A spring clip on a ceiling lamp turns on this axle, which has to stay in place for good once fitted. From the outer face of the first cheek it passes two cheeks of the moving arm, whose outer faces are 18.8 mm apart, the two cheeks of the fixed bracket just inside them, and between those a nylon arbor with a 2.2 mm bore; all four steel eyes are 2.15 mm. The hinge takes up to 40 N across the axle, swings through 168 degrees only when the lamp is fitted or removed, and 40,000 axles are needed a year.

A loose axle would need a clip or a nut at its end; a rivet needs neither. I cold-head it from soft C10C wire, which is fast at this number and leaves the steel ductile enough to form again, and zinc plate it.

The shank is 2 mm thick, free by 0.15 mm in the eyes. Two shear planes share the 40 N: 40 / (2 x 3.14) is 6 MPa, so strength does not set the size. The head is 3.7 mm across and only 0.6 mm high.

The tail has a 1.2 mm hole in its end. After fitting, its thin wall is rolled outward to 3.2 mm on the arm's outer face. A solid tail would take far more force and could squeeze the cheeks on to the bracket. The pin is then fast on the arm and turns in the bracket.

The model shows the pin as it is headed, before rolling. Its tail is a straight 2 mm, as a 3.2 mm end does not pass the 2.15 mm eyes. The rolled rim, 0.6 mm high with rounded edges, holds 3.55 mm³ and the wall's section is 2.01 mm², so the tail stands 3.55 / 2.01 = 1.8 mm beyond the cheek. That makes the shank 20.6 mm long under the head, and the hole 2.4 mm deep.

The model, in CadQuery:

```python
"""Hinge pin, drawn as headed, with a straight tail; this is rolled over after fitting."""

import cadquery as cq

ARM_W = 18.8
PIN_D, PIN_HEAD_D, PIN_HEAD_T, PIN_BORE, PIN_GRIP = 2, 3.7, 0.6, 1.2, ARM_W
PIN_TAIL, PIN_BORE_L = 1.8, 2.4  # the tail beyond the cheek fills the rolled rim

pin = (
    cq.Workplane("XY")
    .circle(PIN_HEAD_D / 2)
    .extrude(-PIN_HEAD_T)
    .union(cq.Workplane("XY").circle(PIN_D / 2).extrude(PIN_GRIP + PIN_TAIL))
    .faces(">Z")
    .workplane()
    .hole(PIN_BORE, PIN_BORE_L)
)
pin = pin.faces("<Z").edges().fillet(0.2)
pin = pin.faces(">Z").edges().fillet(0.1)  # helps the tail into the eyes

result = pin
```
